Design the front cover of a clean-room robot. Heights are from the floor, lengths from the robot's middle.
- Ends: side covers meet it 320 mm forward, where the body is 650 mm wide. The nose may reach 475 mm.
- Height: from 25 mm up to a flat top cover whose underside is at 283 mm.
- A safety scanner on the centre line, 106 mm wide, from 167 to 221 mm high, with its front 470 mm and its optical axis 417 mm forward, needs a free view from 123 to 166 mm high, round past both corners.
- A camera looks out 20 mm left of centre, 92 mm high.
- Two 22 mm push buttons, 172 mm to each side, 76 mm high.
- Two lamps, 143 to 255 mm to each side, 188 to 235 mm high.
- M5 nuts behind both flanks, 334 mm forward, 70 mm high.
- It is wiped down, and removed for service from outside.
- 200 a year, plus 200 of the same outline with other openings for the rear.

Four hundred large covers a year, in two patterns of openings, suit vacuum forming. One tool gives the outline and a router cuts each pattern. An injection tool of this size would cost far more and would fix the openings. ABS forms well and takes paint. The 3 mm wall is what forming leaves: with the waste faces above and below, the tool has about twice the area of its outline seen along the robot, so the sheet must start at about 6 mm. The corners come out thinner than the mean.

The plan has a flat nose, slightly crowned faces and rounded corners, with no tight grooves to wipe. The flanks lean out by 3 degrees towards the seam, which gives draft along the robot. A 20 mm sloped shoulder stiffens the top edge, and the rim stops 0.3 mm below the top cover's underside.

The scanner's slot is 43 mm high and ends 310 mm to each side, a third of the way round each corner, where the outside is 382 mm forward. That is 35 mm behind the scanner's axis, so it sees about 6 degrees behind square on each side, past both corners. Above it a notch of 110 mm leaves 2 mm on each side of the scanner. Buttons get standard 22.3 mm holes. One screw hole in each flank, and three screws through the top cover, let the shell come off from outside. The three are M4 and enter inserts in separate blocks, bonded under the shoulder: one in the middle and one at each flank, 34 mm in from the outside.

The part in CadQuery (millimetres):

```python
"""Front shell."""

import math
import cadquery as cq

BODY_W = 650
BODY_L = 950
CLEARANCE = 25
COVER_Z = 283
SHOULDER, SHOULDER_R = 20, 6  # chamfer round the top, and its lower blend
SEAM_Y = 320
SHELL_T, RIM_GAP = 3, 0.3  # the shells' trimmed rims stand clear of the top cover
NOSE_ARCS = ((30, 15), (880, 29), (55, 87))  # blend, crown and corner of each end: radius, heading at its end
RECESS_W, RECESS_Z, RECESS_DEPTH = 168, (150, 234), 4  # sunk panel in each nose
LAMP_OUTLINE, LAMP_R = ((255, 235), (156, 231), (143, 220), (170, 188), (237, 192)), 3.5
BUTTON_AT = (172, 76)
BUTTON_HOLE = 22.3
FRONT_SLOT_W, FRONT_SLOT_Z, FRONT_SLOT_BACK = 620, (123, 166), 362
SCANNER = (106, 110, 54)
WINDOW = (44, 18)
WINDOW_AT = (-20, 92)
WING_Y = 334  # each end shell is screwed from outside to an angle bracket behind each of its wings
ANGLE_NUT_Z = 40
BASE_T = 5
BASE_TOP = CLEARANCE + BASE_T
CLEAR = {3: 3.4, 4: 4.5, 5: 5.5, 6: 6.6, 8: 9, 10: 11}
BOTH = (1, -1)


def sin(degrees):
    return math.sin(math.radians(degrees))


def cos(degrees):
    return math.cos(math.radians(degrees))


def nose_layout():
    """Half width of the flat nose and centre of the crown, such that the straight wings beyond the arcs end on the seam at the body's width."""
    x, y, heading, centres = 0, BODY_L / 2, 0, []
    for radius, end in NOSE_ARCS:
        centres.append((x - radius * sin(heading), y - radius * cos(heading)))
        x, y, heading = centres[-1][0] + radius * sin(end), centres[-1][1] + radius * cos(end), end
    nose = BODY_W / 2 - x - (y - SEAM_Y) * cos(heading) / sin(heading)
    return nose, (nose + centres[1][0], centres[1][1])


NOSE, CROWN_CENTRE = nose_layout()
CROWN_R, WING_ANGLE = NOSE_ARCS[1][0], NOSE_ARCS[2][1]


def crown_angle(x):
    return math.degrees(math.asin((abs(x) - CROWN_CENTRE[0]) / CROWN_R))


def on_crown(x, z):
    """The plane on the front shell's crowned face at x and z: its normal looks outward."""
    a, side = crown_angle(x), math.copysign(1, x)
    return cq.Plane((x, CROWN_CENTRE[1] + CROWN_R * cos(a), z), (0, 0, 1), (side * sin(a), cos(a), 0))


def on_wing(side, z):
    """The plane on the outside of a wing at its screw: its normal looks outward."""
    x = side * (BODY_W / 2 - (WING_Y - SEAM_Y) * cos(WING_ANGLE) / sin(WING_ANGLE))
    return cq.Plane((x, WING_Y, z), (0, 0, 1), (side * sin(WING_ANGLE), cos(WING_ANGLE), 0))


def end_plan(inset, back, z):
    """Plan of the front end from y = back forward, inset from the outside."""
    x, y, heading = NOSE, BODY_L / 2 - inset, 0
    right = [(x, y)]  # start, then middle and end of each arc
    for radius, end in NOSE_ARCS:
        r = radius - inset
        cx, cy = x - r * sin(heading), y - r * cos(heading)
        for angle in ((heading + end) / 2, end):
            right.append((cx + r * sin(angle), cy + r * cos(angle)))
        (x, y), heading = right[-1], end
    left = [(-px, py) for px, py in reversed(right)]
    back_x = x + (y - back) * cos(heading) / sin(heading)

    plan = cq.Workplane("XY", origin=(0, 0, z)).moveTo(-back_x, back).lineTo(*left[0])
    for middle, end in zip(left[1::2], left[2::2]):
        plan = plan.threePointArc(middle, end)
    plan = plan.lineTo(*right[0])
    for middle, end in zip(right[1::2], right[2::2]):
        plan = plan.threePointArc(middle, end)
    return plan.lineTo(back_x, back).close()


def end_form(inset=0, low=CLEARANCE, high=COVER_Z, back=SEAM_Y):
    """The solid under an end shell's outside, or under a face inset from it, with shoulder and sunk panel."""
    slant = inset * (math.sqrt(2) - 1)
    knee = COVER_Z - SHOULDER - slant
    panel = (
        cq.Sketch()
        .rect(RECESS_W + 2 * slant, RECESS_Z[1] - RECESS_Z[0] + 2 * slant)
        .vertices()
        .fillet(8 + slant)
    )
    recess = (
        cq.Workplane("XZ", origin=(0, BODY_L / 2 - inset, sum(RECESS_Z) / 2))
        .placeSketch(panel)
        .extrude(RECESS_DEPTH, taper=45)
    )
    ahead = cq.Workplane("XY", origin=(0, back, 0)).box(2 * BODY_W, BODY_L, 2 * COVER_Z, centered=(True, False, False))
    return (
        end_plan(inset, back - 40, low)
        .extrude(high - low)
        .faces(">Z")
        .edges("not <Y")
        .chamfer(high - knee)
        .edges()
        .filter(lambda e: abs(e.Center().z - knee) < 0.01)
        .fillet(SHOULDER_R - inset)
        .intersect(ahead)
        .cut(recess)
    )


def front_openings():
    """Scanner slot with the scanner's notch, camera window and lamps, cut along the robot."""
    low, high = FRONT_SLOT_Z
    depth = BODY_L / 2 - FRONT_SLOT_BACK
    notch_w, notch_h = SCANNER[0] + 4, SCANNER[2] + 3
    slot = (
        cq.Workplane("XZ", origin=(0, BODY_L / 2, (low + high) / 2))
        .rect(FRONT_SLOT_W, high - low)
        .extrude(depth)
        .edges("|Y")
        .fillet(8)
    )
    notch = (
        cq.Workplane("XZ", origin=(0, BODY_L / 2, high + notch_h / 2))
        .rect(notch_w, notch_h)
        .extrude(depth)
        .edges("|Y and >Z")
        .fillet(3.5)
    )
    window = (
        cq.Workplane("XZ", origin=(WINDOW_AT[0], BODY_L / 2, WINDOW_AT[1]))
        .slot2D(*WINDOW)
        .extrude(depth)
    )
    lamp = (
        cq.Workplane("XZ", origin=(0, BODY_L / 2, 0))
        .polyline(LAMP_OUTLINE)
        .close()
        .extrude(depth)
        .edges("|Y")
        .fillet(LAMP_R)
    )
    return slot.union(notch).union(window).union(lamp).union(lamp.mirror("YZ"))


shell = end_form(high=COVER_Z - RIM_GAP).cut(end_form(SHELL_T)).cut(front_openings())
for side in BOTH:
    button = cq.Workplane(on_crown(side * BUTTON_AT[0], BUTTON_AT[1])).circle(BUTTON_HOLE / 2).extrude(-3 * SHELL_T)
    screw = cq.Workplane(on_wing(side, BASE_TOP + ANGLE_NUT_Z)).circle(CLEAR[5] / 2).extrude(-2 * SHELL_T)
    shell = shell.cut(button).cut(screw)

result = shell
```
